After a breaker has tripped, a light spring must turn its trip lever back under the latch, and help the latch swing back. Boards hang any way up, and the lever weighs about 0.2 g. Keep the torque low, because the handle's own weak return spring has to fold the latch against it.

Datum: the main axle, x up and y forward; z 0 is the trip lever's face.

- Arbor on the lever: 3.9 mm thick, 1.6 mm high. A case boss faces it at z 1.7.
- Lever's peg: 2 mm thick, at (0.2, -7.7). The spring pushes it anticlockwise.
- Latch's peg: 1.2 mm thick, at (4.3, 5.0). The spring pushes it clockwise about the axle.
- Both pegs are 1.9 mm high.

Those are the positions at rest. In a trip the latch's peg swings in to (1.1, 4.4), and the lever turns up to 22 degrees clockwise.

Life is 4,000 operations, indoors. Yearly need: 500,000.

The lever's peg circles the axle. The latch's peg turns about the latch's own pin, but it stays near the axle, 6.6 mm away at rest and 4.5 mm in a trip, so a torsion spring round the arbor reaches both directly. It is coiled from 0.25 mm stainless spring wire.

Three turns at 4.6 mm mean diameter make it 1.1 mm high, in the 1.7 mm available. Each leg leaves the coil on a tangent, passes inside its peg and runs 0.8 mm beyond, so it stays on when the pegs move.

It is coiled 40 degrees short, and fitting winds it tighter. Counting the legs as 0.3 of a turn, that gives 190,000 x 0.25⁴ x 0.70 / (64 x 4.6 x 3.3) = 0.5 N mm. The lever's weight, 0.002 N at a few millimetres, is far below that in any position.

A trip winds it by about 60 degrees more, which shrinks the coil by some 0.25 mm. The inside diameter of 4.35 mm leaves 0.45 mm on the arbor's diameter, so it doesn't bind.

The model, in CadQuery:

```python
"""Trip spring, wound as fitted.

Its coil starts on X, with the wire's middle at z 0. To bring it to the brief's datum,
turn it 25 degrees clockwise about Z and raise it 0.35 mm.
"""

from math import acos, atan2, cos, degrees, radians, sin, sqrt
import cadquery as cq


def polar(radius, angle):
    return cq.Vector(radius * cos(radians(angle)), radius * sin(radians(angle)), 0)


def bearing(way):
    return degrees(atan2(way.y, way.x))


SPRING_PEG_R = 0.6
ARM = 10
ARM_OFF = 80
EYE = polar(ARM, ARM_OFF)  # the latch pin, from the main axle
LATCH_PEG = polar(5.5, -62)
PAD = cq.Vector(0.2, -7.7, 0)
PAD_PEG_R = 1
TRIP_SPRING = (0.25, 2.3, 3, (PAD, PAD_PEG_R, 0.8), (EYE + LATCH_PEG, SPRING_PEG_R, 0.8))


def wound(wire, radius, pitch, turns, first, last):
    """A right-hand coil about Z that starts on X, with a straight leg at each end."""
    coil = cq.Wire.makeHelix(pitch, pitch * turns, radius).Edges()[0]
    start, end = coil.startPoint(), coil.endPoint()
    way = coil.tangentAt(0)
    tip = start - way * first
    path = cq.Wire.assembleEdges([
        cq.Edge.makeLine(tip, start),
        coil,
        cq.Edge.makeLine(end, end + coil.tangentAt(1) * last),
    ])
    return (
        cq.Workplane(cq.Plane(origin=tip, normal=way))
        .circle(wire / 2)
        .sweep(path, transition="transformed")
    )


def torsion(wire, radius, turns, first, last):
    """A spring whose legs lie on two pegs: its sizes."""
    angles, legs = [], []
    for way, (peg, peg_r, beyond) in ((1, first), (-1, last)):
        reach = radius + peg_r + wire / 2
        angles.append(bearing(peg) + way * degrees(acos(reach / peg.Length)))
        legs.append(sqrt(peg.Length ** 2 - reach ** 2) + beyond)
    turns, pitch = turns + (angles[1] - angles[0]) % 360 / 360, wire + 0.03
    return (wire, radius, pitch, turns, *legs)


result = wound(*torsion(*TRIP_SPRING))
```
